Under a palletizing robot's tool flange hangs a gripper that lifts four packs at once, and this part carries its four bought air units. From the tool axis the units sit at (±100, ±88), each 92 × 56 mm with four M6 threads at ±36 and ±16 and two hose ports at ±12; two valve blocks have M6 threads at (±158, ±25); above is a round hub, 150 mm across, with six M10 bolts on a 125 mm circle, the first 30° from the x axis, and leads come down the axis. With pack and acceleration each unit pulls about 50 N; hands come near it, and 300 are built a year.

All the neighbours are flat, so a flat plate joins them. I laser cut it from 10 mm aluminium 6061-T6, which keeps it near 2 kg at the end of a long arm.

Its size comes from the units: 340 × 240 mm covers them with 4 mm to spare at the sides and 24 mm at the ends. The valve blocks overhang the ends, each held by two screws near its inner edge.

Load is slight. A unit's 50 N acts about 58 mm outside the hub, and even on a 100 mm strip that is under 2 MPa.

The laser cuts the outline, the 40 mm centre hole for the leads, the six 11 mm bolt holes and eight 12 mm hose holes. The twenty 6.6 mm screw holes are drilled in a jig, so the units line up. Corners have a 34 mm radius, and the outline is chamfered on both faces for hands. The plate is anodised.

CAD program (CadQuery, mm):

```python
"""Gripper plate."""

import math
import cadquery as cq

EDGE_BREAK = 0.5
CLEARANCE = {3: 3.4, 4: 4.5, 5: 5.5, 6: 6.6, 8: 9, 10: 11, 12: 13.5, 16: 17.5}


def polar(radius, angle, about=(0, 0)):
    return (about[0] + radius * math.cos(math.radians(angle)), about[1] + radius * math.sin(math.radians(angle)))


def circle_of(count, pcd, start=0, about=(0, 0)):
    return [polar(pcd / 2, start + 360 * k / count, about) for k in range(count)]


def grid_of(xs, ys):
    return [(x, y) for x in xs for y in ys]


def around(centres, offsets):
    return [(x + u, y + v) for x, y in centres for u, v in offsets]


FLANGE_PATTERN = circle_of(12, 125)
GRIP_PLATE = (340, 240)
GRIP_PLATE_T = 10
UNITS, UNIT_SCREWS = grid_of((-100, 100), (-88, 88)), grid_of((-36, 36), (-16, 16))
VALVE_X, VALVE_SCREWS = 185, grid_of((-27,), (-25, 25))
UNIT_PORTS = [(-12, 0), (12, 0)]

GRIP_BOLTS = FLANGE_PATTERN[1::2]
VALVE_POINTS = [(s * (VALVE_X + u), v) for s in (1, -1) for u, v in VALVE_SCREWS]

plate = (
    cq.Workplane("XY")
    .box(*GRIP_PLATE, GRIP_PLATE_T, centered=(True, True, False))
    .edges("|Z")
    .fillet(34)
    .faces("|Z")
    .edges()
    .chamfer(EDGE_BREAK)
)

for points, d in (
    (GRIP_BOLTS, CLEARANCE[10]),
    (around(UNITS, UNIT_PORTS), 12),
    ([(0, 0)], 40),
    (around(UNITS, UNIT_SCREWS) + VALVE_POINTS, CLEARANCE[6]),
):
    plate = plate.faces(">Z").workplane(origin=(0, 0, GRIP_PLATE_T)).pushPoints(points).hole(d)

result = plate
```
